- Closes the rear of a small hydraulic cylinder that presses a brake shoe on a flywheel.
- Datum: the cylinder's axis, at the body's flat rear face.
- Body: the face is 76 mm wide and ends 38 mm above the axis. The bore's mouth is 53 mm across. Four M8 threads lie on a 56 × 56 mm square.
- Seal: an O-ring of 57 × 3 mm between cover and body.
- Piston: a spring returns it until its 36 mm tail rests on the cover, in the plane of the datum. This sets the brake's released position.
- Oil pressure: 25 bar at each braking.
- Damp machine house, up to 40 °C.
- Two per machine, 60 a year.

Oil at 25 bar pushes on this cover out to the seal's groove: 2.5 MPa × π × 32² = 8.0 kN, or 2 kN on each of the four M8 screws.

A flat plate of S235 does the job. It is 76 mm square to match the body and 12 mm thick. As a check I treat it as a disc held at the screws, 39.6 mm from the axis, and only as thick as the 9.7 mm under the groove. The stress is 1.24 × 2.5 × 39.6² / 9.7² = 52 MPa, which S235 bears easily.

The groove runs from radius 28 to 32, outside the bore's mouth and 3 mm inside the screw holes. Its 2.3 mm depth squeezes the 3 mm ring by 0.7 mm.

The middle stays flat, because the piston's tail stops on it. Outline and holes are laser-cut, and only the groove is milled. That suits 60 a year without any special tool.

The model, in build123d:

```python
"""Brake cover. z = 0 is its outer face; the datum, at the body's rear face, lies at z = 12, and +z points into the cylinder."""

from build123d import *

BRAKE_BACK = -150
BRAKE_SQUARE = 76
BRAKE_COVER_T = 12
BRAKE_GROOVE = (28, 32, 2.3)
CLEAR = {3: 3.4, 4: 4.5, 5: 5.5, 6: 6.6, 8: 9, 10: 11, 12: 13.5, 16: 17.5, 20: 22, 24: 26, 30: 33}
DOWN = (Align.CENTER, Align.CENTER, Align.MAX)
CUT = Mode.SUBTRACT
FLIP = Rot(0, 180, 0)
SIDES = (-1, 1)


def grid(dx, dy, z=0):
    return [Pos(i * dx / 2, j * dy / 2, z) for i in SIDES for j in SIDES]


def level(points, z):
    return [Pos(x, y, z) for x, y in points]


def rectangle(x0, x1, y0, y1, r=0):
    return [(x0, y0, r), (x1, y0, r), (x1, y1, r), (x0, y1, r)]


def centred(w, h, r=0):
    return rectangle(-w / 2, w / 2, -h / 2, h / 2, r)


def outline(corners):
    """A sketch through corners (x, y) or (x, y, radius)."""
    with BuildSketch(mode=Mode.PRIVATE) as sketch:
        Polygon(*(corner[:2] for corner in corners), align=None)
        for x, y, r in (corner for corner in corners if corner[2:] and corner[2]):
            fillet(sketch.vertices().sort_by_distance((x, y, 0))[0], r)
    return sketch.sketch


def prism(shape, z0, z1, at=(Pos(),), mode=Mode.ADD):
    sketch = outline(shape) if isinstance(shape, list) else shape
    solid = extrude(Pos(0, 0, z0) * sketch, z1 - z0, dir=(0, 0, 1), mode=Mode.PRIVATE)
    with Locations(*at):
        add(solid, mode=mode)


def turned(profile, mode=Mode.ADD):
    return revolve(Plane.XZ * outline(profile), Axis.Z, mode=mode)


def drill(d, depth, at):
    with Locations(*at):
        Cylinder(d / 2, depth, align=DOWN, mode=CUT)


def plate(shape, t, holes=(), windows=()):
    """A flat plate on z = 0; holes: (diameter, points)."""
    with BuildPart() as part:
        prism(shape, 0, t)
        for window in windows:
            prism(window, 0, t, mode=CUT)
        for d, points in holes:
            drill(d, t, level(points, t))
    return part.part


def spots(places):
    return [(place.position.X, place.position.Y) for place in places]


BRAKE_SCREWS = [place * FLIP for place in grid(BRAKE_SQUARE - 20, BRAKE_SQUARE - 20, BRAKE_BACK)]

inner, outer, depth = BRAKE_GROOVE
with BuildPart() as cover:
    add(plate(centred(BRAKE_SQUARE, BRAKE_SQUARE, 6), BRAKE_COVER_T, [(CLEAR[8], spots(BRAKE_SCREWS))]))
    turned(rectangle(inner, outer, BRAKE_COVER_T - depth, BRAKE_COVER_T), CUT)

result = cover.part
```
